- Housing for a frameless motor inside a robot's wrist, clamped between a reducer and the wrist casting.
- Datum: the reducer's seat, distances backward.
- Reducer: flange 80 mm, pilot 56 x 8 mm, twelve M3 screws on 72 mm that pass on into the casting.
- Casting: seat at 14 mm, bore 62 mm.
- Stator: 50 mm across, from 20 to 40 mm, bonded in, with its lead at the rear edge. The air gap to the rotor is 0.5 mm.
- Rotor's front bearing: 20 x 27 x 4 mm, from 14 to 18 mm, bonded in from behind.
- Shaft seal: 20 x 26 x 4 mm, ahead of the bearing, against the reducer's grease.
- Rear cap: seats at 44 mm, with a 50 x 2 mm spigot in the stator's bore, four M3 screws on 56 mm. It carries the rotor's rear bearing.
- Torque: 49 N m, 92 N m at peak. Motor power 200 W.
- Quantity: 20 a year.

With only 0.5 mm of air gap, rotor and stator must share one centre. So the stator's 50.04 mm bore and the bearing's 27.02 mm seat both open to the rear and are turned in the same clamping. The reducer's pilot and the seal's seat are turned from the front.

6061-T6 cuts cleanly and leads the stator's heat out into the casting. The can fits the casting's bore at 61.9 mm, which leaves a 6 mm wall round the stator. The cap's M3 threads run down the middle of that wall, with about 1.5 mm of metal on each side.

The flange is 14 mm thick and has twelve plain holes. One set of long screws clamps reducer, can and casting together, and each carries 92,000 / 36 / 12 = 213 N at peak.

A small lip between bearing and seal stops both. The lead's slot, 6 mm wide and 9 mm deep, is open to the rear, so the stator slides in with its lead attached.

The model, in build123d:

```python
"""Motor can. z = 0 is the reducer's seat, and backward is negative z."""

import math
from collections import namedtuple
from functools import cache
from build123d import *

PITCH = {3: 0.5, 4: 0.7, 5: 0.8, 6: 1, 8: 1.25, 10: 1.5, 16: 2, 20: 1.5, 32: 1.5}     # M20 and M32: cable glands
CLEAR = {3: 3.4, 4: 4.5, 5: 5.5, 6: 6.6, 8: 9, 10: 11, 16: 17.5}
CAP_HEAD = {3: 5.5, 4: 7, 5: 8.5, 6: 10, 8: 13, 10: 16}       # ISO 4762
SUNK_HEAD = 2.24                         # ISO 10642, times the diameter
SLIP = 0.04
WIDE_SLIP = 0.1
LEAD_IN = 0.5                            # chamfer of a seat
Reducer = namedtuple("Reducer", "d flange barrel out hub pilot pilot_len case_pcd case_n case_m hub_pcd hub_n hub_m wave")
WAVE_20 = Reducer(80, 8, 64, 27, 50, 56, 8, 72, 12, 3, 27, 6, 5, 44)
HOLLOW_20 = WAVE_20._replace(hub_pcd=40, hub_n=8, hub_m=4)
Bearing = namedtuple("Bearing", "bore d width ring")
B6704 = Bearing(20, 27, 4, 22.4)
ADD, CUT = Mode.ADD, Mode.SUBTRACT
FLAT = Plane.XY


def outline(points, on=FLAT):
    """A sketch through corners (x, y); a third number rounds that corner, or chamfers it if negative."""
    points, corners = list(points), []
    for before, here, after in zip(points[-1:] + points[:-1], points, points[1:] + points[:1]):
        p, r = Vector(*here[:2]), here[2] if len(here) > 2 else 0
        u, v = ((Vector(*q[:2]) - p).normalized() for q in (before, after))
        half = math.radians(u.get_angle(v)) / 2
        if r > 0:
            corners.append([p + u * (r / math.tan(half)), p + (u + v).normalized() * (r / math.sin(half) - r), p + v * (r / math.tan(half))])
        else:
            corners.append([p - u * r, p - v * r] if r else [p])
    edges = []
    for corner, following in zip(corners, corners[1:] + corners[:1]):
        if len(corner) > 1:
            edges.append(Edge.make_three_point_arc(*corner) if len(corner) == 3 else Edge.make_line(*corner))
        if (corner[-1] - following[0]).length > 1e-6:
            edges.append(Edge.make_line(corner[-1], following[0]))
    return on * Face(Wire(edges))


def oblong(x0, x1, y0, y1, r=0):
    return [(x0, y0, r), (x1, y0, r), (x1, y1, r), (x0, y1, r)]


def turned(points, angle):
    c, s = math.cos(math.radians(angle)), math.sin(math.radians(angle))
    return [(p[0] * c - p[1] * s, p[0] * s + p[1] * c, *p[2:]) for p in points]


def circle_of(pcd, count, start=0):
    return [turned([(pcd / 2, 0)], start + k * 360 / count)[0] for k in range(count)]


def spin(profile, on=FLAT, mode=ADD):
    """Revolves a profile of (r, z) about the plane's normal."""
    revolve(outline(profile, Plane(on.origin, on.x_dir, -on.y_dir)), Axis(on.origin, on.z_dir), mode=mode)


def pad(points, z0, z1, on=FLAT, mode=ADD):
    extrude(outline(points, on.offset(z0)), z1 - z0, dir=on.z_dir, mode=mode)


Holes = namedtuple("Holes", "seats kind d depth head", defaults=[None])


def seats(on, z, points, way=1):
    """The mouths of holes at height z of a plane, each looking out of the metal."""
    return [Plane(on.from_local_coords((x, y, z)), on.x_dir, on.z_dir * way) for x, y in points]


def clearance(mouths, m, depth, head=None):
    """Holes for M-size screws; head: the depth of a counterbore, or "sunk"."""
    return Holes(mouths, "drill", CLEAR[m], depth, head and ((SUNK_HEAD * m + 0.4, "sunk") if head == "sunk" else (CAP_HEAD[m] + 1, head)))


def drill_depth(holes):
    """How deep the drill's full diameter goes."""
    return holes.depth + (3 * PITCH[holes.d] if holes.kind == "tap" else 1 if holes.kind == "pin" else 0)


def drill(*sets):
    for holes in sets:
        r, deep = holes.d / 2, drill_depth(holes)
        side = [(r, 0), (r, -holes.depth)]
        if holes.kind in ("tap", "pin"):
            core = r - (PITCH[holes.d] / 2 if holes.kind == "tap" else 0.1)
            side += [(core, -holes.depth), (core, -deep)]
            deep += core * math.tan(math.radians(20))
        if holes.head:
            rim, sink = holes.head[0] / 2, holes.head[1]
            side[:1] = [(rim, 0), (r, r - rim)] if sink == "sunk" else [(rim, 0), (rim, -sink), (r, -sink)]
        tool = Solid.revolve(outline([(0, 0), *side, (0, -deep)], Plane.XZ), 360, Axis.Z)
        add([tool.moved(seat.location) for seat in holes.seats], mode=CUT)


def case_ring(gear):
    return circle_of(gear.case_pcd, gear.case_n, 180 / gear.case_n)


CAN_FLANGE = 14
CAN_D = 62
CAN_END = -44
STATOR_D = 50
CAN_RING = circle_of(56, 4, 45)
FRONT_BEARING = -18
STATOR_AT = -20
LIP_R = 12.3
ROTOR_SEAT = (B6704.d + 0.02) / 2        # G7: the front bearing is bonded in and locates the rotor, and the rear one floats
BEND_SEAL = (B6704.bore, 26, 4)
CAN_RECESS = -HOLLOW_20.pilot_len - 0.5
BEND_SEAL_AT = CAN_RECESS - BEND_SEAL[2]
MOTOR_CAN = [(LIP_R, BEND_SEAL_AT), (BEND_SEAL[1] / 2, BEND_SEAL_AT), (BEND_SEAL[1] / 2, CAN_RECESS, -0.3), (HOLLOW_20.pilot / 2, CAN_RECESS),
             (HOLLOW_20.pilot / 2, 0, -LEAD_IN), (HOLLOW_20.d / 2, 0, -0.3), (HOLLOW_20.d / 2, -CAN_FLANGE, -0.3), ((CAN_D - WIDE_SLIP) / 2, -CAN_FLANGE),
             ((CAN_D - WIDE_SLIP) / 2, CAN_END, -LEAD_IN), ((STATOR_D + SLIP) / 2, CAN_END, -0.3), ((STATOR_D + SLIP) / 2, STATOR_AT), (23, STATOR_AT), (23, FRONT_BEARING),
             (ROTOR_SEAT, FRONT_BEARING, -0.3), (ROTOR_SEAT, FRONT_BEARING + B6704.width), (LIP_R, FRONT_BEARING + B6704.width)]
MOTOR_CAN_HOLES = (clearance(seats(FLAT, 0, case_ring(HOLLOW_20)), 3, CAN_FLANGE), Holes(seats(FLAT, CAN_END, CAN_RING, -1), "tap", 3, 7))
LEAD_SLOT, LEAD_SLOT_DEPTH = oblong(-CAN_D / 2 - 4, 4 - STATOR_D / 2, -3, 3, 3), 9     # open to the rear, so that the stator goes in with its lead


@cache
def make_motor_can():
    with BuildPart() as p:
        spin(MOTOR_CAN)
        pad(LEAD_SLOT, CAN_END, CAN_END + LEAD_SLOT_DEPTH, mode=CUT)
        drill(*MOTOR_CAN_HOLES)
    return p.part


result = make_motor_can()
```
